Each side frame of our powered wheelchair has a top rail and a lower rail, one straight above the other. Both are 22 mm round 6061 tube with 3 mm walls, and their axes are parallel and 227 mm apart. I need the member that joins them for good, square to both, under the seat.

If the rider sits right over on one side, it carries 1,000 N straight down. Each rail has a 3 mm hole that opens into the middle of this joint, so trapped gas and liquid can escape through the rail.

The foot of the cross brace passes close by, so stay within 11.5 mm of the member's own axis. The chair is used indoors and in the odd shower. We need 20 a year.

This is a short strut between two round tubes, so a piece of 6061 tube is enough, sawn to length and welded to rails of the same alloy. Tube of 22 x 2 mm stays inside the 11.5 mm limit. Its section is 126 mm², so 1,000 N gives only 8 MPa. The wall is set by welding to the 3 mm rails, not by the load.

Both ends are coped to 22 mm, so the wall's inner edge sits on the rails all round. The tube is 217 mm long over its tips, which stop 5 mm short of each rail's axis. At these blunt tips the wall's outer edge stands up to 1.1 mm off the rail, a small groove that the weld fills.

It needs no vent of its own, since the rails' holes open into it. After welding, the frame is aged to win back strength at the joints, then anodised against damp.

The model, in CadQuery:

```python
"""Upright."""

import cadquery as cq

TUBE = 22
WALL = 2
SHORT = 5  # a coped tube ends so far from its mate's axis
TOP_Z = 432
LOWER_Z = 205
UPRIGHT_SPAN = (LOWER_Z + SHORT, TOP_Z - SHORT)


def cope(centres, d, across=26):
    """The fish-mouth by which a tube sits on another of diameter d."""
    return cq.Workplane("XZ").pushPoints(centres).circle(d / 2).extrude(across / 2, both=True)


d = TUBE
z0, z1 = UPRIGHT_SPAN
wall = WALL

tube = (
    cq.Workplane("XY", origin=(0, 0, z0))
    .circle(d / 2)
    .circle(d / 2 - wall)
    .extrude(z1 - z0)
    .cut(cope([(0, LOWER_Z), (0, TOP_Z)], TUBE))
)

result = tube
```
